This part carries one driven wheel of an outdoor rover and takes torque from a coupling. Distances run outward from the chassis wall's inner face.

- Coupling hub: bore 14, from -22 to -4, keyway for a 5 x 5 x 14 key.
- Two 6004 bearings (20 x 42 x 12), at 5 to 17 and 41 to 53, with a spacer between their inner rings. The inner rings must be held endways.
- Lip seal for a 25 mm shaft, at 53.5 to 60.5.
- Wheel hub: bore 20, from 64 to 92, keyway for a 6 x 6 x 22 key. It must sit tight endways; its end washer has a 9 mm hole.
- Torque: 24 N m at most.
- Wheel load: 515 N at 74, together with 120 N sideways at a radius of 165.
- Rain and grit outside the seal.
- Forty a year.

Every neighbour is round and on one line, so this is a turned part, with the bearing seat and the collar ground. C45 steel carries the keys and takes a fine finish under the seal. It rusts in the rain, so the finished axle is nickel plated, and its sizes hold over the plating.

One 25 mm collar, from 53 to 64, does three jobs: the bearings stop against its inner side, the seal runs on it, and the hub is pulled against its outer side. A groove 19 mm across, just inboard of the first bearing, takes a retaining ring that closes the stack. The bearing seat is 20.01 mm for a light press fit.

C45 as delivered has about 200 HB, where a seal with grit outside wants 55 HRC, or the lip wears a groove and lets the grit in. So before plating, the collar's 25 mm surface is induction hardened to 55 HRC and ground without spiral marks. The lip then runs on the nickel, and ordinary nickel is too soft for grit: the plating is chemical nickel with at most 4% phosphorus, which has about 60 HRC as plated. The axle is baked straight after plating, cooler than the collar was tempered, to drive out hydrogen that could crack the hard steel. The collar's corner with the bearing seat has a radius of 0.4 mm: no grinding wheel leaves a square one, and the bearing's own 0.6 mm corner clears it.

The outer end stops at 91.5, half a millimetre short of the hub, so that the washer presses on the hub. Its M8 thread is 20 mm deep.

Bending is worst at the hub's key seat: 23 N m on a 16.5 mm circle with the thread bored out gives about 56 MPa. In the 14 mm stub, torque gives 92 MPa on the 11 mm circle left under the key.

The part in CadQuery (millimetres):

```python
"""Axle. Chemical nickel all over, at most 4% phosphorus, baked after plating; the sizes hold over it."""

import math
import cadquery as cq

PITCH = {3: 0.5, 4: 0.7, 5: 0.8, 6: 1.0, 8: 1.25}  # ISO 261 coarse
LEAD_IN = 0.5
BEARING_D = 20
BEARING_W = 12
BEARING_SEAT = BEARING_D + 0.01  # k6
BEARING_Z = (5, 41)
SEAT_END = BEARING_Z[1] + BEARING_W
SEAT_R = 0.4  # left by the grinding wheel; the 6004's own corner is 0.6
SEAL_D = 25  # induction hardened to 55 HRC and ground without spiral marks, before plating
CIRCLIP_D = 19
CIRCLIP_GROOVE = 1.3
STUB_D, STUB_Z, CENTRE_HOLE = 14, -4, 2.5
HUB_Z = 64
HUB_END = 92
HUB_BOLT_DEPTH = 20
HUB_KEY, STUB_KEY = (6, 22, 3.5), (5, 14, 3)  # DIN 6885 A: width, length, depth in the shaft
COUPLING_L = 18
HUB_KEY_Z, STUB_KEY_Z = (HUB_Z + HUB_END) / 2, STUB_Z - COUPLING_L / 2
REAR = (0, 1, 0)
RIGHT = (1, 0, 0)


def tapped(body, size, depth):
    """Blind tapped hole in the top face, drilled three pitches deeper than the thread."""
    body = body.faces(">Z").workplane(origin=(0, 0, 0)).hole(size, depth)
    return body.faces(">Z").workplane(origin=(0, 0, 0)).hole(size - PITCH[size], depth + 3 * PITCH[size])


C = LEAD_IN
AXLE_START, AXLE_END = STUB_Z - COUPLING_L, HUB_END - 0.5
AXLE_INBOARD = [
    (STUB_D / 2 - C, AXLE_START),
    (STUB_D / 2 - 0.01, AXLE_START + C),
    (STUB_D / 2 - 0.01, STUB_Z),
    (BEARING_D / 2 - 1, STUB_Z),
    (BEARING_SEAT / 2, STUB_Z + 2),
    (BEARING_SEAT / 2, SEAT_END),
    (SEAL_D / 2 - C, SEAT_END),
    (SEAL_D / 2, SEAT_END + 1),
]
AXLE_OUTBOARD = [
    (SEAL_D / 2, HUB_Z - C),
    (SEAL_D / 2 - C, HUB_Z),
    (BEARING_D / 2 - 0.01, HUB_Z),
    (BEARING_D / 2 - 0.01, AXLE_END - C),
    (BEARING_D / 2 - C, AXLE_END),
]


def groove(d, z0, z1):
    return cq.Workplane("XY", origin=(0, 0, z0)).circle(d).circle(d / 2).extrude(z1 - z0)


def key_seat(key, shaft, z):
    width, length, depth = key
    plane = cq.Plane(origin=(0, shaft / 2 - depth, z), xDir=RIGHT, normal=REAR)
    return cq.Workplane(plane).slot2D(length, width, 90).extrude(width)


axle = (
    cq.Workplane("XZ")
    .polyline(
        [(0, AXLE_START + CENTRE_HOLE), (CENTRE_HOLE * math.tan(math.radians(30)), AXLE_START)]
        + AXLE_INBOARD
        + AXLE_OUTBOARD
        + [(0, AXLE_END)]
    )
    .close()
    .revolve(360, (0, 0, 0), (0, 1, 0))
)
axle = (
    axle.edges("%CIRCLE")
    .filter(lambda e: abs(e.Center().z - SEAT_END) < 0.1 and e.radius() < SEAL_D / 2 - 2 * C)
    .fillet(SEAT_R)  # between bearing seat and collar
)
axle = (
    axle.cut(groove(CIRCLIP_D, BEARING_Z[0] - CIRCLIP_GROOVE, BEARING_Z[0]))
    .cut(key_seat(HUB_KEY, BEARING_D, HUB_KEY_Z))
    .cut(key_seat(STUB_KEY, STUB_D, STUB_KEY_Z))
)
axle = tapped(axle, 8, HUB_BOLT_DEPTH)

result = axle
```
